Four of these join a mower's floating shell to its chassis, 80,000 a year in all. Each must let the shell snap onto a 13 mm plastic ball by hand and come off again for service, yet hold when someone picks the mower up by the shell. The pull is then about 65 N, possibly in the rain.

With the ball's centre as datum, the shell offers a round pocket that opens downward, 17.9 mm across at its mouth 6 mm below, tapering by half a degree to a shoulder 9 mm above. The shoulder's opening is 15.3 mm. Under the ball is a neck about 9 mm thick, which leans up to 21 degrees any way when the shell is bumped.

The joint has to stretch, grip and swivel, which one piece of rubber does. I choose EPDM of 60 Shore A for the weather and press it round a ball-ended pin, from which it strips off.

The outside, 17.6 mm across and 15 high, fills the pocket up to its shoulder and is glued in. The inside is a 13 mm sphere that closes to a throat of 10.9 mm, 3.5 mm below the centre. The throat must stretch by 13 / 10.9, or 19%, to pass the ball. I estimate that it holds about 85 N wet against the 65 N needed. That margin is thin, so it has to be tested with soaked parts.

Below the throat the mouth flares to 14 mm. The neck leans freely to about 14 degrees, and the rubber gives for the last seven. The top is open, 8.4 mm across at its narrowest.

The part in build123d (millimetres):

```python
"""Ball socket. EPDM of 60 Shore A. Its throat closes under the ball and carries the chassis when the mower is picked up by its shell or grip.

z is up from the ground, so the ball's centre lies at z = 258.
"""

from build123d import *

POST_BALL_Z = 258
POST_BALL_D = 13
SOCKET_D, SOCKET_Z, SOCKET_H = 17.6, 252, 15
SOCKET_THROAT, SOCKET_LIP = (5.5, POST_BALL_Z - 3.8), (4.2, POST_BALL_Z + 5.3)  # (radius, z) under and over the ball
CUT = Mode.SUBTRACT


def section(*points):
    """A sketch of (radius, z) points, to be revolved about z."""
    return Face(Wire.make_polygon([(r, 0, z) for r, z in points]))


ball, top = POST_BALL_D / 2, SOCKET_Z + SOCKET_H
with BuildPart() as socket:
    revolve(section((7, SOCKET_Z), (SOCKET_D / 2, SOCKET_Z), (SOCKET_D / 2, top - 0.6), (SOCKET_D / 2 - 0.6, top), (5.5, top), SOCKET_LIP, SOCKET_THROAT), Axis.Z)
    with Locations((0, 0, POST_BALL_Z)):
        Sphere(ball, mode=CUT)

result = socket.part
```
